On a syringe pump's pusher, this small part presses on the plunger's thumb rest with 196 N, and it also keeps the screw that moves two clamping jaws from shifting endwise. Heights count from the deck and depths from the pusher's front face: it sits in a slot 17 mm high and 17.5 deep, centred at height 40, where M3 screws come from behind at heights 34.5 and 45.5; the jaw screw crosses 11 mm deep at height 40 and has a neck 5 mm in diameter and 6.1 long. Plungers push at heights from 33.5 to 54.6, on a face that must stand 3 mm in front of the pusher, and the closed jaws leave a gap 6.7 mm wide; 400 a year, wiped with 70% ethanol.

Both jobs fit in one 6 mm slice, narrow enough for the jaws to close round it and 0.1 mm shorter than the screw's neck. A fork 5.4 mm wide, open to the back, drops over the neck. Once the anvil is screwed to the slot's floor, the jaw screw can't get out, and shifts by 0.1 mm at most.

I mill it from 6061-T6 and anodise it against wear from the thumb rests. The push face runs from 31.6 to 55.5 mm, so it covers every plunger's axis.

Above the slot the nose is only 2.95 mm thick. If all the force lands at 54.6 mm, it bends with 196 × 6.5 = 1270 N mm on 8.7 mm³, about 146 MPa, where the alloy yields near 275. In a jam the pusher's face, 0.05 mm behind, backs it up. A groove 2 mm deep behind the nose keeps the cutter's 1.6 mm corner radii clear of the slot's edge.

The model, in OpenSCAD:

```openscad
// Anvil. Its nose pushes the plunger between the jaws, and its fork locates the jaw screw by its neck.
// x counts forward from the pusher's middle, 15 mm behind its front face; z counts up from the deck.

$fn = 96;
eps = 0.01;

PITCH = 0.5;  // M3

PUSHER_L = 30;
PUSHER_TOP = 55.5;
FACE = PUSHER_L / 2;
JAW_X = 4;
JAW_Z = 40;
SLOT_H = 17;
SLOT_FLOOR = -2.5;
SLIDE_PLAY = 0.1;
ANVIL_NOSE = 3;  // in front of it the jaws take 5 of the plunger and the plate that holds the syringe's finger flange 3: together 8, the least that ISO 7886-1 leaves standing out
ANVIL_W = 6;
ANVIL_HOLES = [JAW_Z - 5.5, JAW_Z + 5.5];
FORK_W = 5.4;

module bore(d, depth) {
    translate([0, 0, -eps])
        cylinder(d = d, h = depth + eps);
}

// Blind metric threads, drilled three pitches deeper.
module tapped(d, depth) {
    bore(d, depth);
    bore(d - PITCH, depth + 3 * PITCH);
}

module anvil_profile() {
    low = JAW_Z - (SLOT_H - SLIDE_PLAY) / 2;
    high = JAW_Z + (SLOT_H - SLIDE_PLAY) / 2;
    back = FACE + SLIDE_PLAY / 2;
    front = FACE + ANVIL_NOSE;

    offset(r = -1.6) offset(delta = 1.6)
        polygon([
            [SLOT_FLOOR, low],
            [front, low],
            [front, PUSHER_TOP],
            [back, PUSHER_TOP],
            [back, high - 2],
            [back - 4, high - 2],
            [back - 4, high],
            [SLOT_FLOOR, high]
        ]);
}

module fork_slot() {
    hull()
        for (x = [SLOT_FLOOR, JAW_X])
            translate([x, JAW_Z])
                circle(d = FORK_W);
}

module anvil() {
    difference() {
        rotate([90, 0, 0])
            linear_extrude(height = ANVIL_W, center = true)
                difference() {
                    anvil_profile();
                    fork_slot();
                }
        for (z = ANVIL_HOLES)
            translate([SLOT_FLOOR, 0, z])
                rotate([0, 90, 0])
                    tapped(3, 8);
    }
}

anvil();
```
